- Locates a 9 kg battery on the floor of a patrol robot. The battery is 175 mm long, 260 mm wide and 210 mm high. Datum: its centre on the floor, x toward the tail.
- Foam pads, 50 mm wide, 25 mm high and 8 mm thick, fill the space at its front and rear faces, two a face at y ±100. They work squeezed to 6 mm and press with about 100 N each.
- Two straps hold it down and sideways. Their M5 screws go through this part into the floor at x -35 and 55, y ±145.
- Jolts of 3 g in any direction.
- Room on the floor: x -109 to 97, y ±273.
- A sheltered bay, but drips may reach the floor.
- 20 a year.

The straps already hold the battery down and sideways, so the tray only has to stop it fore and aft. That makes it a U: a floor with two lips, in 2 mm 5052-H32.

The lips stand 187 mm apart inside, which is the battery plus two pads at 6 mm. They are 33 mm high, so that a 25 mm pad sits wholly above the bend.

In a 3 g jolt one lip takes at most 200 N from its pads and 265 N from the battery, 17.5 mm above the floor sheet. If only the 100 mm behind the pads resists, that is 8,140 / 67 = 122 MPa, below the alloy's yield of about 190.

The floor is 316 mm wide to reach the strap screws. A 125 x 200 mm window saves 0.13 kg and leaves the battery a rim of 25 to 30 mm to stand on.

CAD program (CadQuery, mm):

```python
"""Battery tray."""

import cadquery as cq

SIDES = (-1, 1)
SHEET = 2  # every inside bend radius is one thickness
CLEAR = {2.5: 2.9, 3: 3.4, 4: 4.8, 5: 5.8, 6: 6.6, 8: 9, 10: 11}  # ISO 273; coarse for M4 and M5, which join bent sheets
BATTERY = (175, 260, 210)
BATTERY_X = 507
BATTERY_TRAY_W = 316
BATTERY_TRAY_H = 33
BATTERY_TRAY_WINDOW = (125, 200)
STRAP_X = (472, 562)
STRAP_SCREW_Y = 145
FOAM_T = 8
FOAM_SQUEEZE = 2
FOAM_GAP = FOAM_T - FOAM_SQUEEZE
STRAP_SCREWS = [(x, side * STRAP_SCREW_Y) for x in STRAP_X for side in SIDES]

half = BATTERY[0] / 2 + FOAM_GAP + SHEET

inside = (
    cq.Workplane("XY", origin=(0, 0, SHEET))
    .box(2 * (half - SHEET), BATTERY_TRAY_W, BATTERY_TRAY_H - SHEET, centered=(True, True, False))
    .faces("<Z").edges("|Y").fillet(SHEET)
)
window = (
    cq.Workplane("XY")
    .rect(*BATTERY_TRAY_WINDOW)
    .extrude(SHEET)
    .edges("|Z").fillet(15)
)
holes = (
    cq.Workplane("XY")
    .pushPoints([(x - BATTERY_X, y) for x, y in STRAP_SCREWS])
    .circle(CLEAR[5] / 2)
    .extrude(SHEET)
)

tray = (
    cq.Workplane("XY")
    .box(2 * half, BATTERY_TRAY_W, BATTERY_TRAY_H, centered=(True, True, False))
    .faces("<Z").edges("|Y").fillet(2 * SHEET)
    .cut(inside)
    .faces(">Z").edges("|X").fillet(5)
    .cut(window)
    .cut(holes)
)

result = tray
```
